Needed: six seals a year for the moving vane of a hydraulic rotary drive. The seal parts two oil chambers, either of which may hold 210 bar.

Measured from the drive's axis and the vane's mid-height:

- It slides on a polished bore of 132 mm diameter and on two flat end faces, 24 mm either way.
- Its groove in the vane is 6.05 mm wide and starts at radius 45 mm. The floor lies at radius 61 mm and 19 mm from mid-height.
- A ring seal in each end face covers radii 43 to 46 mm; this seal must overlap both rings.
- The vane clears the bore by 0.15 mm and each end face by 0.06 mm.
- A rubber spring under the seal needs at least 2 mm of height all along.
- The vane swings 60° either way at 30°/s, in mineral oil, and must start without jerking.

Smooth starting under 210 bar points to PTFE, here a bronze-filled grade, which creeps less than plain PTFE. At this number the seal is milled from plate as a flat U, 6 mm thick, so it has 0.05 mm of play in its groove.

The U is 48 mm wide, the full distance between the end faces, and its legs start at radius 45 mm. They therefore lie 1 mm over the ring seals and leave no gap at the hub.

Its outer face is flat while the bore is round. I set that face at radius 65.95 mm, which puts its two edges at √(65.95² + 3²) = 66.02 mm. Both edges bear on the bore, and the middle stands 0.05 mm clear.

The section is 2.5 mm high, half the groove's depth, which leaves the rest to the rubber. The inner corners have a 2.5 mm radius, so the U doesn't tear there when the rubber spreads it.

The part in OpenSCAD (millimetres):

```openscad
// Base vane seal, drawn flat: x is the radius from the drive's axis, y the height from the vane's mid-height, and the thickness runs from z = 0 to 6.

$fn = 96;

SEAL_T = 6;
SEAL_H = 2.5;
HUB_SEAL_LAP = 1;

hub = 92;
bore = 132;
width = 48;
half = width / 2;

seal_root = hub / 2 - HUB_SEAL_LAP;

// Both edges of a seal's face bear on the bore.
seal_tip = round(100 * (sqrt(pow(bore, 2) - pow(SEAL_T, 2)) / 2 + 0.02)) / 100;

// A U that is open toward the hub.
module seal_outline(root, tip, half, deep, radius) {
    open = root - 2 * radius;
    difference() {
        translate([root, -half])
            square([tip - root, 2 * half]);
        offset(r = radius) offset(delta = -radius)
            translate([open, deep - half])
                square([tip - deep - open, 2 * (half - deep)]);
    }
}

linear_extrude(SEAL_T)
    seal_outline(seal_root, seal_tip, half, SEAL_H, SEAL_H);
```
